Job: close the gap under the front of a driverless truck, so that feet and loose objects don't get under it. It hangs from a deck plate whose underside is 80 mm above the floor. The deck is 405 mm to each side of the middle, and its front edge is at x = 395, measured from the mast columns' rear faces.

Behind it, two casters swivel about (290, ±182). At axle height, 40 mm up, each sweeps a radius of 75. A charging collector fills x 185 to 295, y 272 to 328. The truck drives over a charging plate 20 mm high. Two chassis feet stand inside, with their outer faces at y = ±394. A rubber safety edge 10 thick runs round the deck's rim; its 4 mm cable comes out at x = 85 on the left and must get in under the deck. Expect knocks from pallet corners. Quantity: 1,000 a year, indoors.

The skirt is one strip of 6 mm S235, laser-cut and welded under the deck, thick enough to take knocks without a frame behind it. It is 58 mm high and ends 22 above the floor, which clears the charging plate by 2.

In plan it runs straight at y = ±400, so its inner face meets the feet at 394. From x = 132 it draws in by 20° and rounds at R150 into a flat front at x = 378. The deck therefore overhangs it by 17 at the front, and the safety edge on its rim takes the first contact. The creases are bent and the big corners rolled.

The front's inner face is at 372, 7 mm from the sweep of the casters. A front at x = 373 would clear them by only 2. Notches to give the wheels more room there, from y = 75 to 268 and up to 53 above the floor, would each be 193 wide and leave 53 above the floor instead of 22, so a foot could get in to the wheel. The front therefore stands 5 further forward, and its lower edge runs unbroken. The four wheel guards, plates meant to be welded inside the front beside such notches, have nothing to guard here; their designer is asked to leave them out. A slot 10 wide and 20 deep in the top edge lets the cable in.

The part in FreeCAD (millimetres):

```python
"""Skirt. z = 0 is its lower edge, 22 above the floor; DECK_Z and LEG_TOP count from the floor."""

from math import radians, tan

import FreeCAD as App
import Part
from FreeCAD import Vector

BREAK = 0.3  # chamfer of the cut edges that a hand meets
GROUND = 22  # ground clearance
DECK_Z, DECK_T, DECK_X = 110, 30, -3
LEG_TOP = DECK_Z - DECK_T
CREASE_X = 132  # where rim and skirt begin to draw in
SKIRT_X, SKIRT_Y, SKIRT_ANGLE, SKIRT_R, SKIRT_T = 378, 400, 20, 150, 6  # the front clears the casters' sweep by 7
EDGE_X = 85  # the safety edge's lead goes in here


def prism(points, r, height):
    """The solid over the outline points; r is the radius where a corner names none of its own. The first and last corners stay sharp."""
    corners = [Vector(p[0], p[1], 0) for p in points]
    solid = Part.Face(Part.makePolygon(corners + corners[:1])).extrude(Vector(0, 0, height))
    for p in points[1:-1]:
        middle = Vector(p[0], p[1], height / 2)
        upright = [e for e in solid.Edges if (e.CenterOfMass - middle).Length < 1e-3]
        solid = solid.makeFillet(p[2] if len(p) > 2 else r, upright)
    return solid


def both_sides(half):
    """The points on the +y side, with their images on the -y side before them."""
    return [(p[0], -p[1], *p[2:]) for p in half[::-1]] + list(half)


def bow(x0, y0, x1, angle, r):
    """Half of a front in plan: it draws in from (x0, y0) at the angle, and rounds into the flat at x1."""
    return [(x1, y0 - (x1 - x0) * tan(radians(angle)), r), (x0, y0)]


SKIRT = both_sides([*bow(CREASE_X, SKIRT_Y, SKIRT_X, SKIRT_ANGLE, SKIRT_R), (DECK_X, SKIRT_Y)])
INSIDE_CREASE_X = CREASE_X - SKIRT_T * tan(radians(SKIRT_ANGLE / 2))
INSIDE = both_sides([
    *bow(INSIDE_CREASE_X, SKIRT_Y - SKIRT_T, SKIRT_X - SKIRT_T, SKIRT_ANGLE, SKIRT_R - SKIRT_T),
    (DECK_X, SKIRT_Y - SKIRT_T),
])
HEIGHT = LEG_TOP - GROUND

skirt = prism(SKIRT, 8 + SKIRT_T, HEIGHT).cut(prism(INSIDE, 8, HEIGHT))
lead = Part.makeBox(10, SKIRT_T, GROUND + 20, Vector(EDGE_X - 5, SKIRT_Y - SKIRT_T, HEIGHT - 20))
skirt = skirt.cut(lead)  # lead of the safety edge

# the cut edges on both faces of the sheet, without those across its thickness and the upright lines at the bends
cut_edges = []
for e in skirt.Edges:
    across = abs(e.Length - SKIRT_T) < SKIRT_T / 100
    at_bend = abs(e.CenterOfMass.z - HEIGHT / 2) < 1e-3 and e.CenterOfMass.x > DECK_X + 1
    if not across and not at_bend:
        cut_edges.append(e)
skirt = skirt.makeChamfer(BREAK, cut_edges)

result = skirt
Part.show(result)
```
